- Purpose: the foot of a bracket that ties a machine pedestal to a concrete floor, one on each side.
- Datum: the middle of the sole's inner edge, which meets the pedestal's wall plane. Distances outward are from there.
- A steel back plate, 630 mm long and 9.5 mm thick, stands along the inner edge and is welded on.
- Three 9.5 mm ribs, at 0 and 210 mm to each side, are welded on too. They reach 125 mm outward.
- The floor takes M16 anchors, set with the bracket in place.
- People walk past: stay within 150 mm of the wall, without sharp corners.
- Load: in a rare full-speed buffer stop, about 29 kN of lift per sole. Normal running gives far less.
- 120 a year, painted after welding.

Lift is the load, and the anchors must be drilled and tightened beside standing ribs. I place one 17.5 mm hole near each end, 270 mm from the middle and 85 mm out, so that each has a rib on one side only.

The sole is 630 by 135 mm, with 15 mm radii on its outer corners. It runs 10 mm past the ribs, which leaves room for their end welds. S235 of 9.53 mm matches the plates welded to it and can be laser-cut complete.

This part has a weak spot. Each anchor holds 14.5 kN, 55 mm from the face of the nearest rib. If that rib took it all, the stress would be 14,500 × 55 / (135 × 9.53² / 6) = 390 MPa, above the steel's yield of 235. The weld to the back plate shares the load, but how much is to be tested with a pull. After a full-speed buffer stop the sole should be inspected.

The model, in CadQuery:

```python
"""Anchor sole."""

import cadquery as cq

T10 = 9.53
CLEAR = {3: 3.4, 4: 4.5, 5: 5.5, 6: 6.6, 8: 9, 10: 11, 12: 13.5, 16: 17.5, 20: 22}  # ISO 273


def grid(xs, ys):
    return [(x, y) for x in xs for y in ys]


def pair(spacing, middle=0):
    return (middle - spacing / 2, middle + spacing / 2)


ANCHOR_L = 630
ANCHOR_OUT = 135

plate = (
    cq.Workplane("XY")
    .box(ANCHOR_L, ANCHOR_OUT, T10, centered=(True, False, False))
    .translate((0, -ANCHOR_OUT, 0))
    .edges("|Z and <Y")
    .fillet(15)
)
holes = (
    cq.Workplane("XY")
    .pushPoints(grid(pair(ANCHOR_L - 90), (-85,)))  # for M16 floor anchors
    .circle(CLEAR[16] / 2)
    .extrude(T10)
)

result = plate.cut(holes)
```
